Design the moving catch that locks a 320 g device onto the lower lip of a mounting rail. Millimetres: y up from the centre of the case, z forward from the rail's face.
- Rail lip: 1 thick, z 0 to -1, lower edge at y -17.3. The device must not rattle on it.
- Snapping on pushes the catch down by itself; a screwdriver from below pulls it to release. Travel 2.6.
- Guide in the case: a channel 8.85 wide with undercut grooves to 14.2 across, z 0.35 to -1.8. It starts at y -22.6, which is the lower stop, and is open at y -40. There each side has a seat 1.4 wide, raked by 15°. Above y -22.6 the head has a bay 14.05 wide, by which the catch goes in, tail first.
- Spring: 3 across, 17 long when free and 14 at rest, on a fixed post 1.6 wide with its top at y -33.5. It pushes up with 6 to 12 N.
- The catch must stay in the case when off the rail.
- At rest, nothing below y -42 or behind z -7. Always warm.

Sliding under spring load and two arms that snap call for acetal: low friction and good recovery. It is injection-moulded.

The head's slot is 1.05 mm deep, down to z -1.2, and ends in a 45° shoulder. The 1 mm lip stops the slider 0.6 mm below its rest, so the spring keeps pressing the device against the rail. The catch then overlaps the lip by 1.35 mm. Pulled down 2.6 mm, it clears by 0.65 mm. A ramp behind the catch lets the lip push it down.

Flanges 13.6 mm wide run in the grooves. They end in arms 1.5 mm wide and 13 mm long to their barbs. Even a full 1 mm of bend strains them by 1.5 x 1.5 x 1 / 13² = 1.3%. The barbs are raked by 15°, so the spring draws them into their seats.

A tunnel 3.4 mm wide, open towards the case, holds the spring, and a 2 mm slot lets the post in. The eye for the screwdriver is 5.4 x 2 mm.

The part in CadQuery (millimetres):

```python
"""Rail slider."""

from math import radians, tan
import cadquery as cq

height = 80
edge_r = 0.4
draft = 0.5
play = 0.15
recess, rail_slot = 35.4, 1.2
slider_w = 13.6
spine_w = 8.4
flange_back = 1.5
slider_back = 5
catch_reach, catch_land, catch_ramp = 2.35, 0.5, 2.6
head_y, tail_y = -20, -41.8  # the tail stays above the limit of y -42
arm_root_y = -27
arm_w = 1.5
barb = 1
barb_land = 0.3
barb_rake = 15
barb_slope = tan(radians(barb_rake))
barb_y = -height / 2 - 2 * play * barb_slope
eye_w = 5.4
eye_h = 2
eye_bar = 1.5
tunnel, tunnel_l, tail_slot = 3.4, 17.4, 2
spring_top = -19.5


def level(z, y=0):
    return cq.Workplane("XY", origin=(0, y, z))


def spring_tunnel():
    """The spring's room in the slider, and the narrow slot in the tail by which the fixed post enters."""
    room = (
        level(0, spring_top - tunnel_l / 2)
        .rect(tunnel, tunnel_l)
        .extrude(-tunnel, taper=draft)
        .faces("<Z")
        .edges("<X or >X")
        .fillet(edge_r)
    )
    slot = level(0, tail_y).rect(tail_slot, tunnel_l).extrude(-tunnel, taper=draft)
    return room.union(slot)


edge, tip, half = -recess / 2, catch_reach - recess / 2, slider_w / 2

# guide flanges, which end in two barbed arms; the barbs are raked, so that the spring draws them into their seats
slider = (
    level(-flange_back)
    .polyline([
        (0, tip), (0, tail_y), (spine_w / 2, tail_y), (spine_w / 2, arm_root_y), (half - arm_w, arm_root_y),
        (half - arm_w, tail_y), (half, tail_y), (half + barb, barb_y - barb_land),
        (half + barb, barb_y + barb * barb_slope), (half, barb_y), (half, tip),
    ])
    .close()
    .extrude(flange_back - play)
    .mirror("YZ", union=True)
)

# head and spine
for width, end_y in ((slider_w, head_y), (spine_w, tail_y)):
    slider = slider.union(
        level(-flange_back, (tip + end_y) / 2)
        .rect(width, tip - end_y)
        .extrude(flange_back - slider_back, taper=2 * draft)
    )

# slot for the rail's lip, whose slanted end presses the rail up and forward against the case; the lead-in ramp
lip_slot = (
    cq.Workplane("YZ")
    .polyline([(edge, 0), (edge + rail_slot, -rail_slot), (tip, -rail_slot), (tip, 0)])
    .close()
    .extrude(slider_w, both=True)
)
ramp = (
    cq.Workplane("YZ")
    .polyline([(tip, -rail_slot - catch_land), (tip - catch_ramp, -slider_back), (tip, -slider_back)])
    .close()
    .extrude(slider_w, both=True)
)
slider = slider.cut(lip_slot).cut(ramp).cut(spring_tunnel())

# eye for a screwdriver, which widens towards the back
eye_y = tail_y + eye_bar + eye_h / 2
eye_flare = 2 * slider_back * tan(radians(2 * draft))
eye_front = level(-flange_back, eye_y).rect(eye_w, eye_h).extrude(flange_back)
eye_rear = (
    level(-flange_back - slider_back, eye_y)
    .rect(eye_w + eye_flare, eye_h + eye_flare)
    .extrude(slider_back, taper=2 * draft)
)
slider = slider.cut(eye_front).cut(eye_rear)

result = slider
```
